- Carries one end of a conveyor's idler roller on its bearing, and turns with the roller.
- Datum: the end face of the roller tube, z pointing into the tube.
- Tube: aluminium, 59.4 mm outside at its end, bored to 54.5 mm for a depth of 21 mm.
- Bearing 6001 (12 × 28 × 8 mm), its inner end at z = 14. Its inner ring stands on a fixed axle that is 15 mm thick beyond the bearing.
- A fixed plate stands 7 mm outside the tube's end.
- Load: 400 N on each bearing from belt tension, turning at 25 rpm. The load stands still while the outer ring turns.
- Nothing may rise above the tube, where the belt runs.
- 160 a year.

Since the outer ring turns under a standing load, it would creep in a loose seat. The seat is bored to 27.98 mm, a light press on the 28 mm ring.

The cap is turned from 6061 bar in two chuckings. Being aluminium like the tube, it keeps its fit when the temperature changes. Its 54.59 mm plug is pressed into the 54.5 mm bore over 18 mm, so it needs no screws.

A 59 mm flange, 2 mm thick, stops it on the tube's end. It stays below the tube's 59.4 mm and leaves 5 mm to the fixed plate.

The seat reaches z = 14, where a shoulder with a 24 mm bore holds the bearing. It touches only the outer ring and clears the 15 mm axle by 4.5 mm all round. Chamfers at the plug and the seat's mouth lead both press fits in.

The model, in CadQuery:

```python
"""Idler cap."""

import cadquery as cq

ROLLER_D = 60
PRESS = 0.03
N7 = 0.02


def turned(*points):
    """Makes a body of revolution about z from (diameter, z) points; a third number breaks that corner."""
    body = (
        cq.Workplane("XZ")
        .polyline([(p[0] / 2, p[1]) for p in points])
        .close()
        .revolve(360, (0, 0, 0), (0, 1, 0))
    )
    for d, z, size in (p for p in points if len(p) == 3):
        body = (
            body.edges("%CIRCLE")
            .filter(lambda e: abs(e.radius() - d / 2) < 1e-3 and abs(e.Center().z - z) < 1e-3)
            .chamfer(size)
        )
    return body


IDLER_BORE = 54.5
IDLER_SEAT = 28 - N7
IDLER_CAP_OUTSIDE = [(IDLER_BORE + 3 * PRESS, 18, 0.8), (IDLER_BORE + 3 * PRESS, 0), (ROLLER_D - 1, 0), (ROLLER_D - 1, -2, 0.5)]
IDLER_CAP_INSIDE = [(IDLER_SEAT, -2, 0.5), (IDLER_SEAT, 14), (24, 14), (24, 18)]

result = turned(*IDLER_CAP_OUTSIDE, *IDLER_CAP_INSIDE)
```
